Design the anticlockwise propeller, seen from above, of a toy quadcopter that weighs 133 g.

- Lift: 0.33 N at 4,000 rpm in hover, and 0.5 N at 5,000 rpm, for no more than 7 mN m.
- The next rotors' axes are 162 and 164 mm away, and carry propellers of the same size.
- Under the blades, the arm's top lies 13.4 mm below the top of the hub. From a radius of 47 mm outward the hull of the craft passes under them too, and rises to 7.5 mm below the top of the hub at the tips.
- It sits on an upright key, 3.8 mm round with one flat 1.5 mm from the axis. The key ends 3.2 mm below the hub's top; a wider shoulder follows at 9.4 mm.
- One 1.7 x 5 mm pan-head screw enters the key from above. It must not carry torque, and its head must not stand proud.
- People will touch the blades: no sharp edges.
- 400,000 a year. Customers replace it themselves.

For low power the disc should be large. A diameter of 140 mm leaves 22 mm between neighbours.

PP bends in a knock where a brittle plastic would crack, and suits a cheap moulded spare. The blade is 1.15 mm thick in the middle, with round long edges of 0.76 mm, which is as thin as the mould fills well.

The blade is widest near the hub, about 20 mm at radius 20, set at 25°. Toward the tip it narrows and flattens to about 15°, since the air meets it faster there. Raked tips cut square would miss the need for no sharp edges just where the blade is fastest. So the tips are rounded all round too, at 0.4 mm or more, and the round meets the blade's faces at a dull 150° or so. The first mouldings must still be checked by touch. The lowest edge is about 10 mm under the hub's top, 3.4 mm clear of the arm. Near the tips the blade reaches only 4.3 mm down, about 3 mm clear of the hull.

The hub's sleeve has a socket with a flat that takes the torque. The screw's head sits in a 2.2 mm deep recess on a 1 mm floor, and clamps that floor to the key's end. The sleeve stops 0.1 mm above the shoulder, so the clamping is always at the key. The lift still has to be measured.

The part in CadQuery (millimetres):

```python
"""Propeller A."""

import math
import cadquery as cq

SEAM = 43  # height of the arm's seam above the floor; BOSS_TOP counts from there
HUB_TOP = 68
DRAFT = 0.7
SLIP = 0.1
SHELL_CLEAR = 2.0
BOSS_TOP = 12
STALK_GAP = 0.3
STALK_H = 3.3
KEY_D = 3.8
KEY_FLAT = 1.5
STALK_Z = BOSS_TOP + STALK_GAP
BLADE_ROOT = [(0, 5.2, 5.2, 1.8, 1.8, 1.25), (5, 5.2, 5.9, 1.45, 3.2, 1.45), (10, 5.2, 8.5, 1.3, 6.1, 1.8), (15, 5.2, 11.7, 1.3, 8.7, 2.15), (20, 5.15, 13.1, 1.3, 9.6, 2.3), (25, 5.1, 12.6, 1.3, 9.2, 2.2)]
BLADE_TIP = (70, 4.5, 5.8, 1.2, 3.7, 0.9)
BLADE = BLADE_ROOT + [tuple(a + (b - a) * k / 9 for a, b in zip(BLADE_ROOT[-1], BLADE_TIP)) for k in range(1, 10)]
BLADE_T = 1.15
BLADE_EDGE = 0.76  # round edges, as thin as PP fills
TIP = [(59.5, 5), (65.4, 2.3), (69.4, -3.8), (69.6, -5.3), (68.2, -6.6)]
SLEEVE_D, HEAD_BORE, HEAD_DEPTH, HUB_FLOOR = 5.7, 4, 2.2, 1
SLEEVE_L = HUB_TOP - SEAM - STALK_Z - STALK_H
KEY_L = SLEEVE_L - HEAD_DEPTH - HUB_FLOOR


def tan(degrees):
    return math.tan(math.radians(degrees))


def post(d, z0, z1, draft=DRAFT):
    """A round boss or cored hole, d across at z0, that narrows toward z1."""
    if not draft:
        return cq.Workplane("XY", origin=(0, 0, z0)).circle(d / 2).extrude(z1 - z0)
    height = abs(z1 - z0)
    way = cq.Vector(0, 0, 1 if z1 > z0 else -1)
    return cq.Workplane(obj=cq.Solid.makeCone(d / 2, d / 2 - height * tan(draft), height, cq.Vector(0, 0, z0), way))


def keyed(d, flat, z0, z1):
    """A round spigot with one flat, on its +y side."""
    beyond_flat = cq.Workplane("XY", origin=(0, flat, z0)).box(2 * d, d, z1 - z0, centered=(True, False, False))
    return post(d, z0, z1, draft=0).cut(beyond_flat)


def blade_edges(row, end):
    """The centres of the two round edges and the middle of the camber line of the anticlockwise propeller, from -y to +y; end is 1 or -1."""
    r, leading, trailing, lead_z, trail_z, camber = row
    a = cq.Vector(end * r, -end * (trailing - BLADE_EDGE / 2), -trail_z)
    b = cq.Vector(end * r, end * (leading - BLADE_EDGE / 2), -lead_z)
    a, b = (a, b) if end > 0 else (b, a)
    return a, (a + b) * 0.5 + cq.Vector(1, 0, 0).cross(b - a).normalized() * camber, b


def blade_stations():
    return [blade_edges(row, -1) for row in BLADE[:0:-1]] + [blade_edges(row, 1) for row in BLADE]


def blade_section(a, middle, b):
    camber = cq.Edge.makeThreePointArc(a, middle, b)
    along = [camber.tangentAt(t) for t in (0, 0.5, 1)]
    up = [cq.Vector(1, 0, 0).cross(way) * (thick / 2) for way, thick in zip(along, (BLADE_EDGE, BLADE_T, BLADE_EDGE))]
    ring = [a + up[0], middle + up[1], b + up[2], b + along[2] * (BLADE_EDGE / 2), b - up[2], middle - up[1], a - up[0], a - along[0] * (BLADE_EDGE / 2), a + up[0]]
    return cq.Wire.assembleEdges([cq.Edge.makeThreePointArc(*ring[k:k + 3]) for k in range(0, 8, 2)])


def blade_middle(x, y):
    """Near the tip at +x: the height of the camber line at this place, and half the blade's thickness."""
    share = (x - BLADE_ROOT[-1][0]) / (BLADE_TIP[0] - BLADE_ROOT[-1][0])
    a, middle, b = blade_edges([p + (q - p) * share for p, q in zip(BLADE_ROOT[-1], BLADE_TIP)], 1)
    rise = middle - (a + b) * 0.5
    radius = (rise.Length ** 2 + (b - a).Length ** 2 / 4) / (2 * rise.Length)
    centre = middle - rise.normalized() * radius
    off = (2 * y - a.y - b.y) / (b.y - a.y)
    return centre.z + math.sqrt(radius ** 2 - (y - centre.y) ** 2), (BLADE_EDGE + (BLADE_T - BLADE_EDGE) * max(1 - off ** 2, 0)) / 2


def beyond_tip():
    """All that lies outside the raked tip at +x. Its hollow inner side leaves a round edge on the blade."""
    def section(edge, t):
        at, ahead = edge.positionAt(t), edge.tangentAt(t)
        x, y = at.x, at.y
        up = cq.Vector(blade_middle(x - 0.1, y)[0] - blade_middle(x + 0.1, y)[0], blade_middle(x, y - 0.1)[0] - blade_middle(x, y + 0.1)[0], 0.2).normalized()
        out = up.cross(ahead).normalized()
        inner = at - out * 0.5
        r = blade_middle(inner.x, inner.y)[1] + 0.05  # the hollow's ends stay clear of the blade's faces
        apex = cq.Vector(x, y, blade_middle(x, y)[0])
        centre = apex - out * r
        far, high = centre + out * 7, up * (r + 2)
        corners = [centre - up * r, centre - high, far - high, far + high, centre + high, centre + up * r]
        return cq.Wire.assembleEdges([cq.Edge.makeThreePointArc(corners[-1], apex, corners[0]), *cq.Wire.makePolygon(corners).Edges()])
    points = [cq.Vector(*point) for point in TIP]
    rake = cq.Edge.makeSpline(points[:3], tangents=[cq.Vector(1, -0.1), cq.Vector(0.42, -1)])
    corner = cq.Edge.makeThreePointArc(*points[2:])
    return cq.Workplane(obj=cq.Solid.makeLoft([section(rake, k / 5) for k in range(6)] + [section(corner, k / 5) for k in range(1, 6)]))


def under_blade(reach=25):
    """All that lies under the camber lines."""
    def section(a, middle, b):
        corners = [b, cq.Vector(b.x, reach, b.z), cq.Vector(b.x, reach, -reach), cq.Vector(b.x, -reach, -reach), cq.Vector(a.x, -reach, a.z), a]
        return cq.Wire.assembleEdges([cq.Edge.makeThreePointArc(a, middle, b), *cq.Wire.makePolygon(corners).Edges()])
    return cq.Workplane(obj=cq.Solid.makeLoft([section(*station) for station in blade_stations()]))


def make_propeller_a():
    """It turns anticlockwise, seen from above; z = 0 is the top of the hub."""
    blades = cq.Workplane(obj=cq.Solid.makeLoft([blade_section(*station) for station in blade_stations()]))
    beyond = beyond_tip()
    sleeve = post(SLEEVE_D + 0.25, 0, SLIP - SLEEVE_L).intersect(under_blade())
    return (
        blades
        .cut(beyond).cut(beyond.rotate((0, 0, 0), (0, 0, 1), 180))  # the raked tips, rounded like the long edges
        .union(sleeve)
        .cut(post(HEAD_BORE, 1, -HEAD_DEPTH, draft=0))
        .cut(post(SHELL_CLEAR, 0, -SLEEVE_L, draft=0))
        .cut(keyed(KEY_D + SLIP, KEY_FLAT + SLIP / 2, -SLEEVE_L, KEY_L - SLEEVE_L))
    )


result = make_propeller_a()
```
